Design the foot for a 50 kg laboratory machine that stands on four of them.
- The machine's aluminium floor has an M6 hole for each foot, with 10 mm of full thread. Its flat underside must stand 13 mm above the bench.
- A bought rubber pad, 20 mm across and 2 mm thick, is glued under the foot and is part of that height.
- The floor's edges lie 18 and 19 mm from the hole's axis. The foot must stay inside them.
- On an uneven bench two feet can carry everything: 50 x 9.81 / 2 = 245 N each.
- The machine may be dragged, with friction at the pad up to 0.8.
- Spilled water and 70% ethanol reach the foot.
- 600 a year.

At 600 a year a foot turned from bar needs no tooling of its own. Stainless 303 cuts freely and has no coating that ethanol or dragging could damage.

The body is 11 mm high, which makes 13 mm with the pad. It is 26 mm in diameter, so it stays 5 mm inside the nearer edge of the floor. That width also keeps the foot from tipping over its edge. Dragging with friction of 0.8, 13 mm below the floor, shifts the line of the load by 0.8 x 13 = 10.4 mm. This is still inside the shoulder's 13 mm radius, so the thread is not levered out. But the shoulder's far side starts to lift once the line passes a quarter of that radius, 3.25 mm, so the foot must be screwed up tight. A pull of 245 x 10.4 / 3.25 - 245 = 539 N in the stud keeps the joint closed, and takes about 0.1 x 6 x 539 = 323 N mm in the thread. The wide shoulder rubs at a mean radius of 9 mm, which with friction of 0.15 adds 0.15 x 9 x 539 = 728 N mm. Together that is 1.05 N m, about all that fingers can give on a smooth 26 mm round, so the foot must be tightened with soft-jawed pliers.

The M6 stud is 8 mm long and cannot reach the end of the 10 mm thread. A 1.5 mm relief under the shoulder lets it seat flat. The weight then passes through the shoulder and not through the thread.

The lower edge tapers to a 23 mm sole, which leaves 1.5 mm round the pad for placing it.

The part in build123d (millimetres):

```python
"""Foot, drawn upside down: z = 0 is the floor's underside, and z runs down toward the bench."""

from build123d import *

PITCH = {3: 0.5, 4: 0.7, 5: 0.8, 6: 1}  # ISO metric coarse
RELIEF = 1.5  # between a thread and its shoulder
FOOT_H = 13
FOOT_STUD = (6, 8)


def turned(*profile):
    """A piece of revolution from (diameter, z) points."""
    with BuildPart() as piece:
        with BuildSketch(Plane.XZ):
            Polygon((0, profile[0][1]), *[(d / 2, z) for d, z in profile], (0, profile[-1][1]), align=None)
        revolve(axis=Axis.Z)
    return piece.part


def stud(d, length):
    """The profile of a threaded stud under z = 0, with its chamfer and relief."""
    p = PITCH[d]
    return (d - 1.4 * p, -length), (d, 0.7 * p - length), (d, -RELIEF), (d - 1.4 * p, -RELIEF), (d - 1.4 * p, 0)


result = turned(*stud(*FOOT_STUD), (26, 0), (26, FOOT_H - 3.5), (23, FOOT_H - 2))
```
